Behind a pair of rear doors stands an ice maker that blows warm air backward. Each door carries half of a duct that leads this air to slots in the door. Design the right half. The datum is the line where the doors meet, and the right door's inner face.

- The outlet is framed by a foam strip, 15 mm wide. The strip's centre line is a rectangle 200 mm high that reaches 152 mm to the right. The foam's free surface is 45.5 mm from the door and should be squeezed by 3 mm.
- A 30 × 15 mm stiffening tube runs up the door's inner face, from 11 to 41 mm to the right.
- The door's hinge pin is 691.5 mm to the right and 7.5 mm outside the inner face. The door must open without touching the other half, which starts 5 mm to the left.
- 120 a year.

A foam seal needs an even edge to press on, and a door needs a duct that leaves with it. One strip of 1.5 mm DC01, folded twice into a channel, does both. Its open side faces the other door, and its rear edges are welded to this one.

The channel is 200 mm high and reaches from 5 to 152 mm, so its edge lands on the middle of the foam. Its depth of 48.5 mm squeezes the foam by the 3 mm asked for.

Starting 5 mm from the meeting line matters when the door opens. The front corner lies 686.5 mm from the hinge pin and 56 mm in front of it, so it first swings √(686.5² + 56²) − 686.5 = 2.3 mm toward the other half. With 10 mm between the halves it passes. A little warm air escapes through that gap.

Top and bottom are notched up to 41.5 mm from the line and 15.5 mm deep, which clears the stiffening tube by 0.5 mm.

CAD program (OpenSCAD, mm):

```openscad
// Right duct. x counts from the line where the doors meet toward the hinge.
// The door's inner face lies at y = 1368.5, with the ice maker toward -y;
// z points up, and the duct's middle is at z = 1432.

$fn = 96;

DEPTH = 1370;
SHEET = 1.5;
PLATE = 2;
TUBE = 40;
SHELF_RAIL_Z = 1260;
SHELF_Z = SHELF_RAIL_Z + TUBE / 2 + PLATE;
// a bought box: width, depth, height; the middle of its foot
ICE_MAKER_SIZE = [300, 410, 540];
ICE_MAKER_AT = [30, 1108, SHELF_Z];
STIFFENER = [30, 15, 1.5];
STIFFENER_X = 26;
EXHAUST = [244, 200];
EXHAUST_Z = SHELF_Z + 150;
EXHAUST_SEAL = [15, 10];
SEAL_SQUEEZE = 3;
ICE_MAKER_BACK = ICE_MAKER_AT[1] + ICE_MAKER_SIZE[1] / 2;

low = EXHAUST_Z - EXHAUST[1] / 2;
high = EXHAUST_Z + EXHAUST[1] / 2;
near = 5;
far = EXHAUST[0] / 2 + ICE_MAKER_AT[0];
past_stiffener = STIFFENER_X + STIFFENER[0] / 2 + 0.5;

start = ICE_MAKER_BACK + EXHAUST_SEAL[1] - SEAL_SQUEEZE;
end = DEPTH - SHEET;

// A rectangle by its edges, with round corners.
module panel(x0, x1, y0, y1, r) {
    offset(r = r)
        translate([x0 + r, y0 + r])
            square([x1 - x0 - 2 * r, y1 - y0 - 2 * r]);
}

// The section of the folded sheet, along x and z, open toward the near side.
module strip() {
    difference() {
        panel(near - 10, far, low, high, 2 * SHEET);
        panel(near - 20, far - SHEET, low + SHEET, high - SHEET, SHEET);
        translate([near - 20, low - 1])
            square([20, high - low + 2]);
    }
}

module duct() {
    difference() {
        translate([0, end, 0])
            rotate([90, 0, 0])
                linear_extrude(height = end - start)
                    strip();

        // room for the door's stiffener, through both flanges
        translate([0, 0, EXHAUST_Z - EXHAUST[1]])
            linear_extrude(height = 2 * EXHAUST[1])
                panel(-past_stiffener, past_stiffener,
                      DEPTH - SHEET - STIFFENER[1] - 0.5, DEPTH + 10, 2);
    }
}

duct();
```
